When a spraying drone is folded, each rotor arm lies along the frame's side. This part catches the arm there and holds it during carrying.

- The arm is a 40 mm carbon tube. Its axis, the datum, lies 32 mm outside the frame's flat side.
- The tube swings in horizontally, up to 20° off square.
- The frame's side offers a flat from the axis's level to 42 mm on one side of it. Two 2.3 mm pilot holes for 2.9 mm screws sit 10 mm from that level, 12 mm either side of the clip's middle along the tube.
- Hold at least 100 N at the clip, which sits 75 mm from the hinge pin on the rear arms and 107 mm on the front ones.
- A pull of less than 40 N at the motor, 565 mm from the pin, must free the arm.
- It must not scratch the tube, in mud, sun and crop chemicals.
- 6,000 a year; one shape for all four corners.

A snap-in C does both jobs without a moving latch. The mouth is 34 mm wide for a 40 mm tube, so each jaw springs 3 mm. I estimate about 120 N to pull the tube out, still to be tested. At the motor that is 120 x 75 / 565 = 16 N on a rear arm and 120 x 107 / 565 = 23 N on a front one, an easy pull.

Hard TPU takes that bending again and again and is kind to the carbon. Injection moulding suits the shape, with the tool parted through the clip's middle and a slide for the seat and screw holes.

The jaws are 7 mm deep and 14 mm wide. Pockets from both sides leave a 2 mm web between 2.2 mm skins, which avoids thick sections. The lips flare to 45 mm to guide a tube that arrives askew. The foot is 5 mm thick and set to one side of the axis, where the frame has its flat, with two 3.4 mm screw holes.

The model, in CadQuery:

```python
"""Arm clip. Origin on the folded tube's axis; the mouth looks along +X."""

import cadquery as cq

CLEAR = {3: 3.4, 4: 4.5, 5: 5.5, 6: 6.6}  # ISO 273 clearance holes
BEAM_X = 170
PIN_X = 175
PIN_OFFSET = 27
TUBE_D = 40
CLIP_W, CLIP_RIM, CLIP_MOUTH, CLIP_BASE, CLIP_SCREW_Y, CLIP_SCREW_Z = 14, 7, 34, 5, 12, 10
CLIP_TIP, CLIP_FLARE, CLIP_HEEL, CLIP_DRAFT = 22, 5.5, 34, 0.6

CLIP_BACK = BEAM_X - PIN_X - PIN_OFFSET

inner, outer, half = TUBE_D / 2, TUBE_D / 2 + CLIP_RIM, CLIP_MOUTH / 2
throat, lip = (inner ** 2 - half ** 2) ** 0.5, half + CLIP_FLARE

clip = (
    cq.Workplane("XZ", origin=(0, CLIP_W / 2, 0))
    .circle(outer)
    .extrude(CLIP_W)
    .polyline([(CLIP_BACK, -8), (-10, -22), (-10, 22), (CLIP_BACK, CLIP_HEEL)])
    .close()
    .extrude(CLIP_W)
    .polyline([
        (throat, 3.5 - outer), (CLIP_TIP - 1.5, -lip - 3), (CLIP_TIP, -lip),
        (CLIP_TIP, lip), (CLIP_TIP - 1.5, lip + 3), (throat, outer - 3.5),
    ])
    .close()
    .extrude(CLIP_W)
    .moveTo(0, 0)
    .circle(inner)
    .cutBlind(CLIP_W)
    .polyline([
        (throat, -half), (CLIP_TIP, -lip), (outer + 1, -lip),
        (outer + 1, lip), (CLIP_TIP, lip), (throat, half),
    ])
    .close()
    .cutBlind(CLIP_W)
)

# screw plate, drafted from the middle to both ends and cut flush with the back
behind = cq.Workplane("YZ", origin=(CLIP_BACK, 0, 0)).rect(100, 100).extrude(-5)
plate = (
    cq.Workplane("XZ")
    .polyline([
        (CLIP_BACK - 1, 2), (CLIP_BACK + CLIP_BASE, 2),
        (CLIP_BACK + CLIP_BASE, CLIP_HEEL - 4), (CLIP_BACK - 1, CLIP_HEEL),
    ])
    .close()
    .extrude(CLIP_SCREW_Y + 4.5, taper=CLIP_DRAFT)
    .cut(behind)
)
clip = clip.union(plate).union(plate.mirror("XZ"))

# pockets that leave a web, ribs and two skins
pocket = (
    cq.Workplane("XZ", origin=(0, -1, 0))
    .polyline([(CLIP_BACK + CLIP_BASE, -8), (-17, -15), (-17, 22.5), (CLIP_BACK + CLIP_BASE, 28)])
    .close()
    .extrude(CLIP_W / 2)
    .moveTo(0, 0)
    .circle(outer - 2.2)
    .extrude(CLIP_W / 2)
    .moveTo(0, 0)
    .circle(inner + 2.2)
    .cutBlind(CLIP_W / 2)
    .moveTo(outer + throat, 0)
    .rect(2 * outer, 3 * outer)
    .cutBlind(CLIP_W / 2)
    .polarArray(outer, 115, 65, 3, fill=False)
    .rect(outer, 1.6)
    .cutBlind(CLIP_W / 2)
)
clip = clip.cut(pocket).cut(pocket.mirror("XZ"))

clip_holes = (
    cq.Workplane("YZ", origin=(CLIP_BACK, 0, 0))
    .pushPoints([(y, CLIP_SCREW_Z) for y in (-CLIP_SCREW_Y, CLIP_SCREW_Y)])
    .circle(CLEAR[3] / 2)
    .extrude(CLIP_BASE)
)

result = clip.cut(clip_holes)
```
